A pair of these links, one above and one below the 6 mm links that they join, swings through 72° in a vacuum gate valve and locks its carriage just past dead centre. Measured from the anchor pin, the elbow pin is 99 mm away, and the crank pin, on which the stem acts, is 25.5 mm away at 25° to that line; all three pins are 5.92 mm, and when shut a 4 mm stop pin on the next link stands 16 mm beyond the elbow and 0.76 mm off the line, toward the crank's side, where this link must catch it if it moves 0.5 mm further. The pair carries an estimated 30 N m from the crank and 1.2 kN along its length, has 9.3 mm of height on each side for link, pin heads and clips, runs dry, is baked at 150 °C, and is needed 40 times a year, so 80 links.

Everything this link does lies in one plane, so it is a flat plate, cut by laser with its three 6 mm eyes reamed. It is not welded, so I can use 304, which is somewhat stronger than 304L.

The plate is 4 mm thick, which leaves 5.3 mm of the height for pin heads and clips. The strip is 14 mm wide and keeps 4 mm of metal on each side of a pin. Its hardest worked plain section lies about 57 mm from the elbow: 15 N m x 57 / 99 = 8.6 N m on 131 mm³ gives 66 MPa, and the thrust adds 600 / 56 = 11.

Two arms hold the crank's eye, one from the anchor and one from a point 40 mm along the strip. The second fills the notch beside the eye and leads the crank's moment into the strip.

Past the elbow a dog runs on to 118 mm. Its edge is 3.26 mm off the line, 0.5 mm clear of the stop pin.

The model, in build123d:

```python
"""Upper link. Its dog meets the lower link's pin just past dead centre. The drive nut is set from there, so that it stops the stem first."""

from math import atan2, cos, degrees, radians, sin
from build123d import *

CARRIAGE_PIN_Y = -66
PIN_D = 6
ANCHOR_X = 54
ANCHOR_Y = -213
LINK_W = 14
UPPER_T = 4
UPPER_L = 99
PAST_CENTRE = 1
STOP_L = 16
STOP_PIN = 4
DOG_PLAY = 0.5
CRANK_L, CRANK_LEAD, CRANK_BRACE = 25.5, 25, 40  # the crank leads its link, which keeps the stem link within 11 degrees of the stem
UPPER_ANGLE = degrees(atan2(CARRIAGE_PIN_Y - ANCHOR_Y, -ANCHOR_X)) - PAST_CENTRE
CRANK_PIN, ELBOW = [(ANCHOR_X + r * cos(radians(a)), ANCHOR_Y + r * sin(radians(a))) for r, a in ((CRANK_L, UPPER_ANGLE + CRANK_LEAD), (UPPER_L, UPPER_ANGLE))]
LOWER_ANGLE = degrees(atan2(CARRIAGE_PIN_Y - ELBOW[1], -ELBOW[0]))


def outline(points, plane=Plane.XY):
    with BuildSketch(plane) as sketch:
        Polygon(*points, align=None)
    return sketch.sketch


def rounds(d, start, end, at=((0, 0),), plane=Plane.XY, mode=Mode.ADD):
    """Round bosses along the plane's normal."""
    with BuildSketch(plane.offset(start)) as sketch:
        with Locations(*at):
            Circle(d / 2)
    extrude(sketch.sketch, end - start, dir=plane.z_dir, mode=mode)


def holes(d, start, end, at=((0, 0),), plane=Plane.XY):
    rounds(d, start, end, at, plane, Mode.SUBTRACT)


def pads(w, h, start, end, r=0, at=((0, 0),), plane=Plane.XY, mode=Mode.ADD):
    """Rectangular pads along the plane's normal, with corner radius r."""
    with BuildSketch(plane.offset(start)) as sketch:
        with Locations(*at):
            if not r:
                Rectangle(w, h)
            elif 2 * r < min(w, h):
                RectangleRounded(w, h, r)
            else:
                SlotOverall(max(w, h), min(w, h), rotation=90 * (h > w))
    extrude(sketch.sketch, end - start, dir=plane.z_dir, mode=mode)


def polar(r, angle):
    return r * cos(radians(angle)), r * sin(radians(angle))


dog, crank = STOP_L * sin(radians(LOWER_ANGLE - UPPER_ANGLE)) + STOP_PIN / 2 + DOG_PLAY, polar(CRANK_L, CRANK_LEAD)
with BuildPart() as part:
    pads(UPPER_L + LINK_W, LINK_W, 0, UPPER_T, LINK_W / 2, [(UPPER_L / 2, 0)])
    with BuildSketch() as arms:
        for x in (0, CRANK_BRACE):
            SlotCenterPoint(((x + crank[0]) / 2, crank[1] / 2), crank, LINK_W)
    extrude(arms.sketch, UPPER_T)
    extrude(outline([(UPPER_L, dog), (UPPER_L + STOP_L + 3, dog), (UPPER_L + STOP_L + 3, LINK_W / 2), (UPPER_L, LINK_W / 2)]), UPPER_T)
    holes(PIN_D, 0, UPPER_T, [(0, 0), crank, (UPPER_L, 0)])

result = part.part
```
